- The bottom of a slide-in battery pack (about 56 g) for a small drone. It also locks the pack in place.
- Datum, mm: the rim plane of the pack's upper case, z 0; y 0 at the pack's front end, on the centre line.
- Upper case: 35 x 81 outside, 1.2 walls; it must close permanently onto this part. Its rim is open in the middle of the front for the plug (13.2 wide), on the +x side for the charging socket and its lamp (y 4.1 to 16), and in the middle of the tail for the latch (27.3 wide, 2.5 high).
- Pouch cell: 31 wide, y 18 to 76, on foam from z 0 to 2. It must not be pinched.
- Protection board: 32 x 15, y 1.6 to 16.6, underside at z 1.25.
- The drone's rails and tail sill lie at z −1.25. The sill's inner face is at y 79.1.
- A recess 17 wide, from y 66.7 to the open tail, admits one fingertip from below. That finger alone must free the pack, with less than 10 N, and pull it out.
- Used outdoors, changed at every flight; 100,000 a year.

One finger has to unlock and pull, so I mould the latch into the floor instead of adding a spring. ABS bends enough for this and welds well to a case of the same plastic.

The plate is 1.2 mm thick, which fits above the rails. Two slots free a tongue 24 mm long, 26 mm wide and 1.6 mm thick. Its stiffness is 3 × 2,200 × 8.9 / 24³ = 4.2 N/mm. Lifting its end 1.8 mm clears the 1.2 mm barbs, takes just under 8 N and strains the root by 0.75%. The barbs sit on either side of the finger recess and ramp over the sill on the way in. A lip 3.5 mm deep between them gives the finger something to pull.

A ridge 0.3 mm high under the case's rim melts first in ultrasonic welding, and lips inside locate the case. Two rests carry the board, and a cross rib keeps it off the pouch. The front edge is bevelled to ride up onto the sill.

The model, in CadQuery:

```python
"""Battery floor, drawn in the drone's coordinates: the brief's datum lies at y -19.5, z 21.35."""

import math
import cadquery as cq

SHELL, WALL, THIN = 1.4, 1.2, 1.0  # walls: the drone's shell; the pack; thin ribs inside it
DRAFT, SHUT_OFF = math.tan(math.radians(0.7)), math.tan(math.radians(3.5))  # bosses, ribs and bores; notches in a rim
PLAY = 0.15
TAIL_SEAM_Z = 20.1
TAIL_Y = 61
SOCKET_Z = 22.6
PACK_HALF = 17.5
PACK_FRONT = -19.5
PACK_Z = TAIL_SEAM_Z + 0.05
PACK_FLOOR, BED_T, DIRECTOR = PACK_Z + WALL, 2, 0.3
CELL_L = 58
CELL_Y = 27.5
CELL_Z = PACK_FLOOR + BED_T
CELL_FRONT = CELL_Y - CELL_L / 2
LATCH_W = 26
LATCH_T = 1.6
LATCH_ROOT = 37.5
LATCH_END = TAIL_Y + 0.5
LATCH_BARB = 1.2
LATCH_LIP = 3.5
FINGER_W = 17
GUARD_Y = -10.4
GUARD_W = 32
GUARD_T = 1
PLUG_W = 12
PLUG_H = 5
USB_W = 8.94
USB_H = 3.16
CHARGE_LAMP = (14.4, 6.2)  # on the protection board, beside the receptacle
DECK = SOCKET_Z + GUARD_T  # on which the plug and its socket stand


def tapered(oblong, *levels, r=0):
    """An oblong (x0, x1, y0, y1) with corner radius r, drawn through levels (height, inset)."""
    x0, x1, y0, y1 = oblong
    sections = []
    for z, inset in sorted(levels):
        section = cq.Sketch().rect(x1 - x0 - 2 * inset, y1 - y0 - 2 * inset)
        if r:
            section = section.vertices().fillet(r - inset).reset()
        sections.append(section.moved(cq.Location(cq.Vector((x0 + x1) / 2, (y0 + y1) / 2, z))))
    return cq.Workplane("XY").placeSketch(*sections).loft(ruled=True)


def drafted(oblong, tip, root, inset=0.0, lean=DRAFT, r=0):
    """An oblong that has its size at the tip and grows toward its root."""
    return tapered(oblong, (tip, inset), (root, inset - lean * abs(root - tip)), r=r)


def block(x0, x1, y0, y1, z0, z1):
    return cq.Workplane("XY", origin=(x0, y0, z0)).box(x1 - x0, y1 - y0, z1 - z0, centered=False)


def across(points, x0, x1):
    """A profile in (y, z), drawn along x."""
    return cq.Workplane("YZ", origin=(x0, 0, 0)).polyline(points).close().extrude(x1 - x0)


def pair(shape):
    return shape.mirror("YZ", union=True)


def pack_notches():
    """For the plug, the charging socket with its lamp, and the latch."""
    plug = drafted((-PLUG_W / 2, PLUG_W / 2, PACK_FRONT - 3, PACK_FRONT + 3), DECK + PLUG_H + PLAY, PACK_Z, -PLAY, SHUT_OFF)
    socket = drafted((PACK_HALF - 3, PACK_HALF + 3, GUARD_Y - USB_W / 2, GUARD_Y + USB_W / 2), DECK + USB_H + PLAY, PACK_Z, -PLAY, SHUT_OFF)
    lamp = drafted((PACK_HALF - 2.8, PACK_HALF + 2.8, GUARD_Y, GUARD_Y + CHARGE_LAMP[1] + 0.5), DECK + 1.2, PACK_Z + 0.2, lean=SHUT_OFF)
    latch = drafted((-LATCH_W / 2, LATCH_W / 2, TAIL_Y - 3, TAIL_Y + 3), PACK_FLOOR + 2.5, PACK_Z, -0.5, SHUT_OFF)
    return [plug, socket.union(lamp), latch]


catch, tongue = TAIL_Y - SHELL - 0.25, PACK_Z + LATCH_T
plan = (-PACK_HALF, PACK_HALF, PACK_FRONT, TAIL_Y + 0.5)
floor = block(*plan, PACK_Z, PACK_FLOOR).edges("|Z").fillet(2)

# The weld's energy director: a ridge under the middle of the case's rim, drawn before it melts
outer, inner = (
    tapered(plan, (PACK_FLOOR, WALL / 2 - s * DIRECTOR), (PACK_FLOOR + DIRECTOR, WALL / 2 - s * 0.03), r=2)
    for s in (1, -1)
)
director = outer.cut(inner)
for notch in pack_notches():
    director = director.cut(notch)
floor = floor.union(director)

# rides up onto the sill
floor = floor.cut(across([(PACK_FRONT - 0.1, PACK_Z - 0.2), (PACK_FRONT + 2, PACK_Z - 0.2), (PACK_FRONT - 0.1, PACK_Z + 0.5)], -20, 20))

# Lips that locate the case for welding, and rests for the protection board
floor = floor.union(pair(block(PACK_HALF - 2 * WALL, PACK_HALF - WALL - 0.05, CELL_FRONT + 1.5, TAIL_Y - 3.2, PACK_FLOOR, PACK_FLOOR + WALL)))
floor = floor.union(pair(block(7, 7 + 2 * THIN, PACK_FRONT + WALL + 0.5, CELL_FRONT - 2.5, PACK_FLOOR, SOCKET_Z)))
guard_y = CELL_FRONT - 0.65
floor = floor.union(
    drafted((-GUARD_W / 2, GUARD_W / 2, guard_y - THIN / 2, guard_y + THIN / 2), DECK + USB_H + 0.3, PACK_FLOOR - 0.2)
)  # keeps the board off the pouch

# Latch: a tongue with two ramped barbs. A fingertip in the recess lifts it with about 8 N, and draws the pack by the lip
floor = floor.union(
    across(
        [(LATCH_ROOT - 2, PACK_FLOOR), (LATCH_END, PACK_FLOOR), (LATCH_END, tongue), (LATCH_ROOT - 0.5, tongue)],
        -LATCH_W / 2,
        LATCH_W / 2,
    )
)
slot = block(LATCH_W / 2, LATCH_W / 2 + WALL, LATCH_ROOT, LATCH_END + 2, PACK_Z - 1, CELL_Z).edges("|Z").fillet(0.55)
floor = floor.cut(pair(slot))
barb = [(catch - 3, PACK_Z), (catch - 0.5, PACK_Z - LATCH_BARB), (catch, PACK_Z - LATCH_BARB), (catch, PACK_Z)]
floor = floor.union(pair(across(barb, FINGER_W / 2 + SHELL + 0.5, LATCH_W / 2)))
floor = floor.union(
    drafted((-FINGER_W / 2 + 1, FINGER_W / 2 - 1, LATCH_END - SHELL - 0.1, LATCH_END - 0.1), PACK_Z - LATCH_LIP, PACK_Z, r=0.5)
)

result = floor
```
